This part closes one arm of a 39 g quadcopter from above, traps the motor in its pod and keeps walls off the propeller. Datum: motor axis; x outward along the arm, z up from the floor.

- Lower arm: rim at z 17; half width 5.0 round the motor axis, 3.7 at x -7, 4.6 at x -21.
- It has 1.6 mm holes at x -9 and -21.7, screwed from below: head seats z 15.5, upper faces z 16.2.
- Outboard, the pod carries a bar at 5.1 mm radius, underside z 18.0, over a 4 mm wide window.
- Motor can: 7.0 mm, top z 23.8. Propeller hub: 4.3 mm, from z 24.8.
- Blades: tip radius 22.8, lowest point z 29.8.
- Flat walls arrive from -37.5° and +52.5° to x; at 0.4 m/s none may reach a blade.
- The flight board's edge is 21.2 mm inboard, measured along the -37.5° line.
- 200,000 a year.

One ABS moulding does all three jobs; at 200,000 a year the tool pays, and the guard needs no joint at its root.

The guard is a 1.5 mm rod on a 25.6 mm radius. Its 123° arc runs past both wall directions by at least 11°. A wall must push it in 3.55 mm to meet a blade. At an estimated 1.8 mm/N that absorbs 3.5 mJ; 39 g at 0.4 m/s brings 3.1 mJ. The rod itself may touch a blade sooner, from 2 mm on. The two struts dip to pass about 11 mm under the blades.

A lip 0.15 mm above the can keeps the motor down, and its 5.8 mm hole clears the hub. Outboard, a lug reaches 0.3 mm under the pod's bar. The cover is therefore set down 0.4 mm inboard and slid out. The cap's bore sits 0.2 mm outboard, so it clears the can in both positions.

Two bosses with 1.1 mm pilots take 1.4 x 3.5 thread-forming screws.

The part in CadQuery (millimetres):

```python
"""Arm cover A. For the rear left and the front right arm."""

import math
import cadquery as cq

WALL = 0.9
SEAM = 17.0  # lower arm below, cover above
MOTOR_X, MOTOR_Y = 31.5, 30.0
MOTOR_TOP = 23.8
ARM_ANGLE = 37.5
ARM = [(-27, 5.0, 3.55, 3.0), (-21, 4.6, 3.45, 2.9), (-15, 4.15, 3.3, 2.75), (-10, 3.8, 3.15, 2.65), (-7, 3.7, 3.15, 2.85), (-4.8, 3.85, 3.5, 3.4), (-2.4, 4.2, 4.6, 4.5)]
ARM_ROOT = 11.3  # from the craft's middle plane, as MOTOR_X is: the cover ends here, 1 mm short of the flight board
ARM_SCREWS = (-21.7, -9.0)
POD_R = 5.0
CAP_R = 4.85
CAP_HOLE = 5.8
CAP_LIP = MOTOR_TOP + 0.15
CAP_TOP = CAP_LIP + WALL
LOOP_BAR = (18.0, 19.5)
LUG_R = 5.42
LUG_ANGLE = 36
COVER_SLIDE = 0.4  # a cover is set down this far inboard, then pushed out so that its lug hooks under the loop
GUARD_R, GUARD_Z, GUARD_ROD, GUARD_ANGLE, GUARD_SKEW = 25.6, 30.6, 1.5, 123, 2
SLEEVE_D, SLEEVE_ANGLE = 1.75, 16  # the rod is thicker where a strut meets it
STRUT = [(4.3, 63, 19.5, 4.4, 1.6), (6.2, 57, 19.2, 3.8, 1.6), (8.1, 53.5, 18.85, 3.15, 1.55), (10, 51, 18.5, 2.5, 1.5), (12, 49, 18.1, 1.85, 1.5), (14, 47.5, 18.0, 1.55, 1.5),
         (16, 46.2, 18.85, 1.5, 1.5), (17.8, 45.2, 20.0, 1.5, 1.5), (19.5, 44.2, 21.35, 1.5, 1.5), (20.9, 43.4, 23.0, 1.45, 1.5), (22.1, 42.7, 24.9, 1.4, 1.5), (23.2, 42.1, 26.8, 1.35, 1.5),
         (24.2, 41.6, 28.4, 1.3, 1.55), (25, 41.2, 29.65, 1.25, 2.1), (GUARD_R, 41, GUARD_Z, 1.2, 3.3)]
STRUT_SECTION = [(1, 0), (0.97, 0.55), (0.84, 0.84), (0.55, 0.97)]  # a quarter of it: flat sides, round corners
PILOT = 1.1
BOSS_D = 3.0
ARM_SCREW_L = 3.5
SCREW_SEAT = 15.5
BOSS_TOP = 16.2
TIP_ROOM = 0.5


def peg(at, d, z0, z1, draft=0.0):
    """A round pin or hole, d across at z0; with draft it narrows toward z1."""
    base, way = cq.Vector(*at, z0), cq.Vector(0, 0, math.copysign(1, z1 - z0))
    high = abs(z1 - z0)
    if draft:
        return cq.Solid.makeCone(d / 2, d / 2 - high * math.tan(math.radians(draft)), high, base, way)
    return cq.Solid.makeCylinder(d / 2, high, base, way)


def turned(profile, angle=360):
    """A profile of (r, z) turned about z, evenly to both sides of +x."""
    start = -angle / 2 if angle < 360 else 90
    return cq.Workplane("XZ").polyline(profile).close().revolve(angle, (0, 0, 0), (0, 1, 0)).rotate((0, 0, 0), (0, 0, 1), start)


def arm(wall=0.0):
    """The arm above the seam; with a wall, the room in it, which runs past the seam."""
    sections = []
    for x, half, high, _ in ARM:
        w, base = half - wall, SEAM - (0.3 if wall else 0)
        top = base + (SEAM + high - wall - base) * 16 / 15
        sections.append(
            cq.Workplane("YZ", origin=(x - (0.2 if wall and x == ARM[0][0] else 0), 0, 0))
            .bezier([(w, base), (0.96 * w, top), (0.75 * w, top), (-0.75 * w, top), (-0.96 * w, top), (-w, base)])
            .close()
            .val()
        )
    return cq.Workplane(obj=cq.Solid.makeLoft(sections))


def strut():
    spots = [cq.Vector(r * math.cos(math.radians(angle)), r * math.sin(math.radians(angle)), z) for r, angle, z, _, _ in STRUT]
    params = [0.0]
    for a, b in zip(spots, spots[1:]):
        params.append(params[-1] + (b - a).Length)
    path = cq.Edge.makeSpline(spots, parameters=params)
    section = [(x * c - y * s, x * s + y * c) for c, s in ((1, 0), (0, 1), (-1, 0), (0, -1)) for x, y in STRUT_SECTION]
    sections = []
    for spot, u, (_, _, _, high, thick) in zip(spots, params, STRUT):
        along = path.tangentAt(u, mode="parameter")
        plane = cq.Plane(spot, along.cross(cq.Vector(0, 0, 1)).cross(along), along)
        sections.append(
            cq.Workplane(plane)
            .spline([(x * high / 2, y * thick / 2) for x, y in section], periodic=True, makeWire=True)
            .val()
        )
    return cq.Workplane(obj=cq.Solid.makeLoft(sections))


def guard_rod():
    """An arc of five lengths: two tips, two sleeves and the bow between them."""
    ends = [STRUT[-1][1] - SLEEVE_ANGLE / 2, STRUT[-1][1] + SLEEVE_ANGLE / 2, GUARD_ANGLE / 2]
    ends = [*(-angle for angle in reversed(ends)), *ends]
    rod = cq.Workplane()
    for start, end, d in zip(ends, ends[1:], (GUARD_ROD, SLEEVE_D) * 3):
        rod = rod.union(
            cq.Workplane("XZ")
            .pushPoints([cq.Location((GUARD_R, GUARD_Z, 0), (0, 0, 1), 45)])
            .circle(d / 2)
            .revolve(end - start, (0, 0, 0), (0, 1, 0))
            .rotate((0, 0, 0), (0, 0, 1), start)
        )
    return rod.faces("<X").edges().fillet(0.45)


def cap_room():
    """The bore lies a little outboard, which leaves room to slide the cover past the can."""
    return (
        turned([(0, SEAM - 1), (4.0, SEAM - 1), (4.0, SEAM), (3.83, SEAM + 0.3), (3.76, CAP_LIP), (0, CAP_LIP)])
        .translate((COVER_SLIDE / 2, 0, 0))
        .union(peg((0, 0), CAP_HOLE, CAP_LIP, CAP_TOP))
    )


def root_side():
    """All that lies outboard of the cover's root, in the limb's frame."""
    return (
        cq.Workplane()
        .box(70 - ARM_ROOT, 70, 30, centered=False)
        .translate((ARM_ROOT - MOTOR_X, -MOTOR_Y, 10))
        .rotate((0, 0, 0), (0, 0, 1), -ARM_ANGLE)
    )


cover = cq.Workplane(obj=peg((0, 0), 2 * POD_R, SEAM, CAP_TOP, math.degrees(math.atan2(POD_R - CAP_R, CAP_TOP - SEAM))))
cover = cover.edges(">Z").fillet(0.6).union(arm())

# the guard
one = strut()
guard = guard_rod().union(one).union(one.mirror("XZ"))
cover = cover.union(guard.rotate((0, 0, 0), (0, 0, 1), GUARD_SKEW))

cover = cover.union(turned([(4.5, SEAM), (LUG_R, SEAM), (LUG_R, LOOP_BAR[0] - 0.15), (4.5, LOOP_BAR[0] - 0.15)], LUG_ANGLE))  # lug for the pod's loop
cover = cover.cut(arm(WALL))
for x in ARM_SCREWS:
    cover = cover.union(peg((x, 0), BOSS_D, SEAM + 2.7 + (ARM_SCREWS[1] - x) * 0.02, BOSS_TOP, 0.7))
    cover = cover.cut(peg((x, 0), PILOT, BOSS_TOP, SCREW_SEAT + ARM_SCREW_L + TIP_ROOM))
cover = cover.cut(cap_room()).intersect(root_side())

result = cover
```
